Players press the strings of a six-string guitar against this board. It lies on the neck's flat face for 323.9 mm from the nut, closing a truss rod channel, and then on the soundboard. A 1.5 mm binding covers both long edges and the far end; over it the board is 44.5 mm wide at the nut, 55.5 at 323.9, and ends at 433.9. The scale is 647.7 mm with 18 frets, 1 mm high, on a tang 0.55 thick and 1.5 deep, 0.9 over its barbs. The strings follow a 406 mm radius. The plane of the fret tops must pass over a 9 mm high bridge 663 mm from the nut. Diamond markers 1.5 mm thick, with 0.5 mm corners, go behind frets 3, 5, 7, 9 and 15 (6 across, 7 along) and two at 12 (10 across, 5 along), 15 mm off centre. Hands bring sweat and wear. 400 a year.

Sweat, wear and pressed-in frets call for a dense wood, so I use rosewood, oiled so that nothing builds up under the fingers. The underside stays flat for gluing and the face is routed to the 406 mm radius.

An even 6 mm board would put the fret plane at 7 mm, below the bridge. I let the thickness grow by 0.2 degrees from 6 mm at the nut to 7.5 at the far end. At 663 mm the plane is then 7 + 2.3 = 9.3 mm up and clears.

Fret slots are sawn 0.6 mm wide, so the barbs bite 0.15 mm into each wall. They are 1.8 mm deep, 0.3 more than the tang, with floors that follow the radius. They run out at both edges, which suits a saw, and the binding hides them. The marker pockets are 1.5 mm deep with 0.15 mm of room all round for glue.

CAD program (FreeCAD, mm):

```python
"""Fingerboard. Y = 0 is at the 12th fret, 323.9 mm from the nut, and Y points to the nut; Z = 0 is the underside."""

import math
import FreeCAD as App
import Part
from FreeCAD import Vector

SCALE, FRETS, JOINT_FRET = 647.7, 18, 12
NUT_W = 44.5
JOINT_W = 55.5
BOARD_T, BOARD_R, BOARD_END, EDGE_T = 6, 406, -110, 1.5  # thickness at the nut
NECK_SET = 0.2  # the frets' plane rises to clear the bridge; the slope is in the fingerboard, not in the neck joint
SLOT_W, SLOT_H = 0.6, 1.8  # the standard sawn fret slot, its floor following the radius
MARKED, MARKER, OCTAVE_MARKER, OCTAVE_X = (3, 5, 7, 9, 15), (6, 7), (10, 5), 15
MARKER_T, MARKER_PLAY = 1.5, 0.15  # black glue fills the play


def tan(degrees):
    return math.tan(math.radians(degrees))


def sag(x, radius=BOARD_R):
    return radius - math.sqrt(radius**2 - x**2)


NUT_Y = SCALE * (1 - 2 ** (-JOINT_FRET / 12))
FRET_Y = [NUT_Y - SCALE * (1 - 2 ** (-n / 12)) for n in range(FRETS + 1)]
SPACE_Y = {n: (FRET_Y[n] + FRET_Y[n - 1]) / 2 for n in range(1, FRETS + 1)}
NECK_TAPER = math.degrees(math.atan((JOINT_W - NUT_W) / 2 / NUT_Y))
CROWN = Vector(0, NUT_Y, BOARD_T)  # on the fingerboard's middle, at the nut
MARKER_AT = [(0, SPACE_Y[n]) for n in MARKED]
OCTAVE_AT = [(side * OCTAVE_X, SPACE_Y[12]) for side in (-1, 1)]


def half_width(y):
    return NUT_W / 2 + (NUT_Y - y) * tan(NECK_TAPER)


def board_t(y):
    return BOARD_T + (NUT_Y - y) * tan(NECK_SET)


def diamond(size, height, play=0):
    grow = 1 + 2 * play * math.hypot(*size) / (size[0] * size[1])  # moves each side out by the play
    x, y = grow * size[0] / 2, grow * size[1] / 2
    outline = Part.makePolygon([Vector(x, 0), Vector(0, y), Vector(-x, 0), Vector(0, -y), Vector(x, 0)])
    prism = Part.Face(outline).extrude(Vector(0, 0, height))
    corners = [edge for edge in prism.Edges if edge.BoundBox.ZLength > height / 2]
    return prism.makeFillet(0.5 + play, corners)


start = BOARD_END + EDGE_T
points = [
    Vector(side * (half_width(y) - EDGE_T), y, 0)
    for side, y in ((1, start), (1, NUT_Y), (-1, NUT_Y), (-1, start))
]
board = Part.Face(Part.makePolygon(points + points[:1])).extrude(Vector(0, 0, 2 * BOARD_T))
crown = Part.makeCylinder(BOARD_R, SCALE, Vector(0, 1, -BOARD_R), Vector(0, -1, 0))
crown = crown.rotated(Vector(0, 0, 0), Vector(1, 0, 0), -NECK_SET).translated(CROWN)
board = board.common(crown)

left, right = Vector(-JOINT_W, 0, -sag(JOINT_W)), Vector(JOINT_W, 0, -sag(JOINT_W))
slot_floor = Part.Arc(left, Vector(0, 0, 0), right).toShape()
slot_sides = Part.makePolygon([right, Vector(JOINT_W, 0, BOARD_T), Vector(-JOINT_W, 0, BOARD_T), left])
slot = Part.Face(Part.Wire([slot_floor] + slot_sides.Edges)).extrude(Vector(0, SLOT_W, 0))
for y in FRET_Y[1:]:
    board = board.cut(slot.translated(Vector(0, y - SLOT_W / 2, board_t(y) - SLOT_H)))

for size, places in ((MARKER, MARKER_AT), (OCTAVE_MARKER, OCTAVE_AT)):
    pocket = diamond(size, 2 * MARKER_T, MARKER_PLAY)
    for x, y in places:
        board = board.cut(pocket.translated(Vector(x, y, board_t(y) - sag(x) - MARKER_T)))

result = board
Part.show(result)
```
